A resin vessel with a stainless wall, 200 mm outside and 190.5 mm inside, needs a seat at its top end for the lid's rubber seal. The seal touches from 196 to 208 mm diameter and presses down with about 4 kN in all. Four bolts with 8 mm shanks stand round the vessel on a 233.7 mm circle and must swing outward freely. Air pressure inside reaches 3 bar. Resin gets wiped off the seat by hand, and the seat must stay flat after it is joined to the wall. 150 vessels are built each year.

The wall's end is only 4.76 mm wide and the seal lies partly outside it, so the seat has to be a ring that overhangs. I cut it by laser from 6.35 mm plate in 304 and weld it on top of the wall.

Its bore is 190.5 mm, the same as the wall's, so no ledge catches resin. The outside is 216 mm. With its edge rounded, that leaves 3.5 mm of flat beyond the seal for a lid that is set down a little off centre, and nearly 5 mm to the bolts' shanks.

The load is small: 4 kN round the seal is 6.3 N per millimetre, and even at the seal's outer edge, 4 mm outside the wall, this bends the ring to only 4 MPa. The thickness is there to keep the seat flat through welding.

The laser leaves both upper edges of the ring sharp, and a hand that wipes resin off the seat runs over them. So I have them rounded by 0.5 mm, at the bore and at the outside, before the ring is welded on. The seal still lies wholly on the flat, which begins 2.25 mm inside it.

The part in build123d (millimetres):

```python
"""Tank A flange."""

from build123d import *

CUT = Mode.SUBTRACT
P3_16 = 4.76
P1_4 = 6.35
SHELL = P3_16
TANK_A_D = 200
TANK_RIM = 8
WIPED_EDGE = 0.5


def on(bases, *places):
    """Each of the places on each of the bases."""
    return [base * place for base in (bases if isinstance(bases, list) else [bases]) for place in places]


HOME = [Location()]


def rod(d, z0, z1, places=HOME, mode=Mode.ADD):
    with Locations(*on(places, Pos(0, 0, (z0 + z1) / 2))):
        Cylinder(d / 2, abs(z1 - z0), mode=mode)


def bore(d, z0, z1, places=HOME):
    rod(d, z0, z1, places, CUT)


def tank_ring(d, thick):
    rod(d + 2 * TANK_RIM, 0, thick)
    bore(d - 2 * SHELL, 0, thick)


with BuildPart() as part:
    tank_ring(TANK_A_D, P1_4)
    fillet(part.edges().group_by(Axis.Z)[-1], WIPED_EDGE)  # a hand wipes resin off over both upper edges

result = part.part
```
